- Job: hangs the right half of a ceiling robot's head from the frame and ties its walls together. Datum: head centre at the walls' top; x along the travel, y to the rear.
- Frame above: M16 bolts at x 180 and 270, y ±90; 12 mm dowel at (200, 0).
- Cross wall below: M8 threads at x 155, y 0, ±60, ±120; 6 mm dowels, 8 mm proud, at (155, ±90).
- Front plate below: outer face at y -208; M8 threads at y -199, x 160, 215, 270.
- Rear plate: inner face at y 190, x 140 to 290, rising 20 mm to the frame. Three M8 screws come through it at the same x, 10 mm up.
- Stop brackets below: M8 threads at (225, ±130). The front one takes a 20 mm screw into 13 mm of thread.
- Pull up to 3 kN; at a stop hit each bracket pulls down with 4 kN.
- Dry hall. 40 a year.

The pad is a flat plate between two sets of holes, so I mill it from 6061 plate, 150 x 398 x 20 mm. The thickness matches the rear plate's rise, so both end at the frame. It also gives the M16 bolts 20 mm of thread, ample for 3 kN over four bolts.

Nine M8 heads sit in counterbores 8.5 mm deep. The heads are 8 mm high, so nothing stands proud under the frame. The tenth, over the front stop bracket, is sunk 13 mm: 7 mm of pad is left, and the 20 mm screw fills the bracket's 13 mm of thread. Three M8 threads in the rear edge take the rear plate's screws.

Of the two 6 mm dowels below, the rear one enters a round hole and the front one a slot that is 1 mm longer and points at it. The hole places the pad and the slot stops it turning, so a small error in the dowels' spacing does no harm.

The model, in FreeCAD:

```python
"""Right pad."""

import FreeCAD as App
import Part
from FreeCAD import Vector

PITCH = {5: 0.8, 6: 1, 8: 1.25, 10: 1.5, 16: 2}
TAP_DRILL = {5: 4.2, 6: 5, 8: 6.8, 10: 8.5, 16: 14}
CLEARANCE = {5: 5.5, 6: 6.6, 8: 9}
COUNTERBORE = {5: 10, 6: 11, 8: 14}
SINK = 8.5  # counterbore depth for an M8 cap screw
LEAD = 0.4  # lead-in of threads and dowel holes
EDGE = 1
DOWEL, DOWEL_L = 6, 16
DOWEL_DEPTH = DOWEL_L / 2 + 0.5
DOWEL_SLOT = 1  # of a pair of dowels, the first stands in a slot that is H7 wide and so much longer
HEAD_THREAD = 18
HEAD_W = 208
PLATE_T = 18
INNER_W = HEAD_W - PLATE_T
PAD_T = 20
PAD_X0, PAD_X1 = 140, 290
WALL_X = 155
WALL_TOP_SCREWS = [(k - 2) * 60 for k in range(5)]
WALL_TOP_DOWELS = (-90, 90)
PAD_END_SCREWS = [160 + k * 55 for k in range(3)]
CEILING_HOLES = [(x, y) for x in (180, 270) for y in (-90, 90)]
CEILING_DOWEL, CEILING_DOWEL_D = (200, 0), 12
GUSSET_W = 130
GUSSET_PAD_SCREW = 225
GUSSET_DEEP_SINK = 13
UP = Vector(0, 0, 1)
DOWN = Vector(0, 0, -1)


def top(z, points):
    return [Vector(x, y, z) for x, y in points]


def drilled(places, into, d, depth):
    return [Part.makeCylinder(d / 2, depth, place, into) for place in places]


def seat(places, into, d, depth, lead=LEAD):
    """A hole with a lead-in."""
    cones = [Part.makeCone(d / 2 + lead, d / 2, lead, place, into) for place in places]
    return drilled(places, into, d, depth) + cones


def tapped(places, into, d, depth, blind=True):
    holes = seat(places, into, d, depth)
    if blind:
        holes += drilled(places, into, TAP_DRILL[d], depth + 2 * PITCH[d])
    return holes


def dowelled(places, into, d, depth):
    return seat(places, into, d, depth) + drilled(places, into, d - 0.2, depth + 1)


def dowel_slot(place, d, depth):
    """A slot along y, going up from its place."""
    r, h = d / 2, DOWEL_SLOT / 2
    a, b = place + Vector(r, -h, 0), place + Vector(r, h, 0)
    c, e = place + Vector(-r, h, 0), place + Vector(-r, -h, 0)
    outline = Part.Wire([
        Part.LineSegment(a, b).toShape(),
        Part.Arc(b, place + Vector(0, h + r, 0), c).toShape(),
        Part.LineSegment(c, e).toShape(),
        Part.Arc(e, place + Vector(0, -h - r, 0), a).toShape(),
    ])
    return Part.Face(outline).extrude(UP * depth)


def counterbored(places, into, d, sink, through):
    return drilled(places, into, CLEARANCE[d], through) + drilled(places, into, COUNTERBORE[d], sink)


PAD_SCREW_PLACES = [(WALL_X, y) for y in WALL_TOP_SCREWS] + [(x, PLATE_T / 2 - HEAD_W) for x in PAD_END_SCREWS] + [(GUSSET_PAD_SCREW, GUSSET_W)]
PAD_DEEP_PLACE = (GUSSET_PAD_SCREW, -GUSSET_W)
PAD_DOWEL_PLACES = [Vector(WALL_X, y, 0) for y in WALL_TOP_DOWELS]

pad = Part.makeBox(PAD_X1 - PAD_X0, INNER_W + HEAD_W, PAD_T, Vector(PAD_X0, -HEAD_W, 0))
pad = pad.makeChamfer(EDGE, [e for e in pad.Edges if e.CenterOfMass.z > PAD_T - 0.01])

# For two dowels: the round hole places the piece, and the slot only keeps it from turning.
slot_place, hole_place = PAD_DOWEL_PLACES
pad = pad.cut(dowel_slot(slot_place, DOWEL, DOWEL_DEPTH))
slot_mouth = [e for e in pad.Edges if e.CenterOfMass.distanceToPoint(slot_place) < DOWEL and abs(e.CenterOfMass.z) < 0.01]
pad = pad.makeChamfer(LEAD, slot_mouth)

holes = counterbored(top(PAD_T, PAD_SCREW_PLACES), DOWN, 8, SINK, PAD_T)
holes += counterbored(top(PAD_T, [PAD_DEEP_PLACE]), DOWN, 8, GUSSET_DEEP_SINK, PAD_T)
holes += tapped(top(PAD_T, CEILING_HOLES), DOWN, 16, PAD_T, blind=False)
holes += seat(top(PAD_T, [CEILING_DOWEL]), DOWN, CEILING_DOWEL_D, PAD_T)
holes += dowelled([hole_place], UP, DOWEL, DOWEL_DEPTH)
holes += tapped([Vector(x, INNER_W, PAD_T / 2) for x in PAD_END_SCREWS], Vector(0, -1, 0), 8, HEAD_THREAD)
for hole in holes:
    pad = pad.cut(hole)

result = pad.removeSplitter()
Part.show(result)
```
